This block joins a drone's landing leg to the underside of its hub plate. Datum: the plate's lower face, at the centre of the screw pattern; x outward, y along the skid.

- Four M3 × 16 cap screws on a 46 (x) × 33 mm pattern come from below, pass the 3 mm plate, and need at least 5 mm of thread in the clamp above it.
- The leg is a 25 mm tube, vertical here, with its top end 4 mm below the plate. It is bonded in. A 3.1 mm hole on its +y side, 18 mm below the top end, takes the tip of an M3 × 5 screw that secures it.
- Worst landing: 440 N upward on the skid, 123 mm out in x and 190 mm along y.
- Grass, dew and dust; 300 a year.

Because the landing force acts off to both sides, the joint sees √(54² + 84²) = 100 N m, far more than the plain push. The block therefore needs a deep socket and a wide foot, and is milled in one piece from 6061-T6.

The socket grips the tube over 38 mm. Its bore is 25.2 mm, which leaves 0.1 mm all round for adhesive, with a small lead-in at the mouth. The sleeve is 31 mm outside, so its wall is 2.9 mm, and at the root it sees about 60 MPa. A 2 mm fillet eases the step into the foot.

The foot is 60 × 43 mm and 7 mm thick, which leaves the screws 6 mm of thread in the clamp. Spread over this foot, the moment puts about 1.6 kN on the worst screw.

A flat spot and a tapped M3 hole on the +y side, 20 mm up from the mouth, meet the hole in the leg. That screw keeps the leg from dropping out if the bond fails.

The model, in CadQuery:

```python
"""Leg block. Shares the four screws of a root clamp; the socket points down."""

import cadquery as cq

TUBE_D = 25
M3_CLEAR = 3.4
CLAMP_LENGTH = 60
CLAMP_BOLTS = (46, 33)
CLAMP_PILLAR = (14, 43)
CLAMP_CORNER = 4.5
EAR_SEAT_Z = 5
EAR_SEAT_D = 6
LEAD_IN = 0.4
SLEEVE_D = 31
KEY_AT = 20
KEY_SEAT = 15.1
GEAR_PLAY = 0.2
LEG_START, LEG_SOCKET, LEG_FLANGE_T, LEG_BLEND = 4, 38, 7, 2


def key_seat():
    """Spot face and tapped hole of a tube screw, from the tube's axis along z."""
    return (
        cq.Workplane("XY")
        .circle(1.5)  # tapped M3
        .extrude(KEY_SEAT)
        .faces(">Z")
        .workplane()
        .circle(EAR_SEAT_D / 2)
        .extrude(EAR_SEAT_Z)
    )


def gear_socket(depth):
    """Bore, lead-in and tube screw of a leg's socket, from its mouth on z = 0 downward."""
    r = (TUBE_D + GEAR_PLAY) / 2
    bore = (
        cq.Workplane("XZ")
        .polyline([(0, 0), (r + LEAD_IN, 0), (r, -LEAD_IN), (r, -depth), (0, -depth)])
        .close()
        .revolve(360, (0, 0), (0, 1))
    )
    key = key_seat().rotate((0, 0, 0), (1, 0, 0), -90).translate((0, 0, -KEY_AT))
    return bore.union(key)


socket = (
    gear_socket(LEG_SOCKET)
    .rotate((0, 0, 0), (0, 1, 0), 180)
    .translate((0, 0, -LEG_START - LEG_SOCKET))
)

result = (
    cq.Workplane("XY")
    .box(CLAMP_LENGTH, CLAMP_PILLAR[1], LEG_FLANGE_T, centered=(True, True, False))
    .translate((0, 0, -LEG_FLANGE_T))
    .edges("|Z")
    .fillet(CLAMP_CORNER)
    .union(cq.Workplane("XY").circle(SLEEVE_D / 2).extrude(-LEG_START - LEG_SOCKET))
    .edges(cq.selectors.NearestToPointSelector((0, 0, -LEG_FLANGE_T)))
    .fillet(LEG_BLEND)
    .cut(socket)
    .faces(">Z")
    .workplane(origin=(0, 0, 0))
    .rect(*CLAMP_BOLTS, forConstruction=True)
    .vertices()
    .hole(M3_CLEAR)
)
```
